An encoder's circuit board must be held square over a glass disc that turns on the end of a motor shaft. The support for it stands on a flat metal face, the datum, round a 24 mm bore 3 mm deep. Three M2 threads lie in that face at radius 20.5, at 0°, 120° and 240°, and the board has clearance holes in line with them.

A 16 mm hub comes up through the bore and widens to 26 mm at 2.0 mm above the face. The disc on it is 28 mm across, with its reading face at 3.9 mm. The sensor hangs 0.9 mm below the board and must read from 1.5 mm away. The board is 46 mm across and 1.2 mm thick, with two 1.5 mm locating holes at radius 17.9, at 180° and 300°. The room reaches about 100 °C. We need 100,000 a year.

The sensor's distance sets the height: 3.9 + 1.5 + 0.9 = 6.3 mm from the metal face to the board. Sideways, the sensor must lie over its track, so the part locates itself in the bore and the board on the part.

It is a cup injection moulded in PBT-GF30, which stays stiff at 100 °C. A 23.9 mm spigot, 1.5 mm long, drops into the 24 mm bore. Two tapered pegs of 1.3 mm stand on the rim and enter the board's holes.

The floor is 1.2 mm thick, which leaves 0.8 mm under the hub's flange. The wall is 1.8 mm, and its 34 mm inside leaves the disc 3 mm a side. A 21 mm opening lets the 16 mm hub through. Three 5 mm columns merge with the wall where the screws pass, so each screw clamps board and carrier through solid plastic to the metal. The walls have 1° of draft, the mould parts at the seat, and its core runs on through the spigot.

The part in CadQuery (millimetres):

```python
"""Encoder carrier."""

import math
import cadquery as cq

SHOULDER_BORE = 24
INNER_SCREW_R = 20.5
CARRIER_SCREW_ANGLE = 0
CLEAR_M2 = 2.4
CARRIER_D, CARRIER_BORE, CARRIER_WALL, CARRIER_FLOOR = 37.6, 21, 1.8, 1.2
CARRIER_H, CARRIER_SPIGOT_H, CARRIER_PLAY = 6.3, 1.5, 0.1
COLUMN_D = 5
BOARD_PEG_D = 1.3
BOARD_PEG_R, BOARD_PEG_ANGLES = 17.9, (180, 300)
BOARD_T = 1.2
MOULD_DRAFT = 1


def level(z):
    return cq.Workplane("XY", origin=(0, 0, z))


def polar(r, angle):
    return (r * math.cos(math.radians(angle)), r * math.sin(math.radians(angle)))


def inner_screws(angle):
    return [polar(INNER_SCREW_R, angle + 120 * k) for k in range(3)]


carrier = level(0).circle(CARRIER_D / 2).extrude(CARRIER_H, taper=MOULD_DRAFT)
columns = (
    level(0)
    .pushPoints(inner_screws(CARRIER_SCREW_ANGLE))
    .circle(COLUMN_D / 2)
    .extrude(CARRIER_H, taper=MOULD_DRAFT)
)
room = (
    level(CARRIER_FLOOR)
    .circle(CARRIER_D / 2 - CARRIER_WALL)
    .extrude(CARRIER_H, taper=-MOULD_DRAFT)
    .faces("<Z")
    .edges()
    .fillet(CARRIER_FLOOR / 2)
)
# the spigot in the metal's 24 mm bore puts the sensor over its track
spigot = (
    level(0)
    .circle((SHOULDER_BORE - CARRIER_PLAY) / 2)
    .extrude(-CARRIER_SPIGOT_H)
    .faces("<Z")
    .edges()
    .chamfer(0.3)
)
bore = (
    level(-CARRIER_SPIGOT_H)
    .circle(CARRIER_BORE / 2)
    .extrude(CARRIER_H, taper=-MOULD_DRAFT)
)
peg = cq.Solid.makeCone(BOARD_PEG_D / 2, BOARD_PEG_D / 2 - 0.05, BOARD_T)
pegs = (
    level(CARRIER_H)
    .pushPoints([polar(BOARD_PEG_R, a) for a in BOARD_PEG_ANGLES])
    .eachpoint(lambda loc: peg.moved(loc))
)
screw_holes = (
    level(0)
    .pushPoints(inner_screws(CARRIER_SCREW_ANGLE))
    .circle(CLEAR_M2 / 2)
    .extrude(CARRIER_H)
)

result = (
    carrier.union(columns)
    .cut(room)
    .union(spigot)
    .cut(bore)
    .union(pegs)
    .cut(screw_holes)
)
```
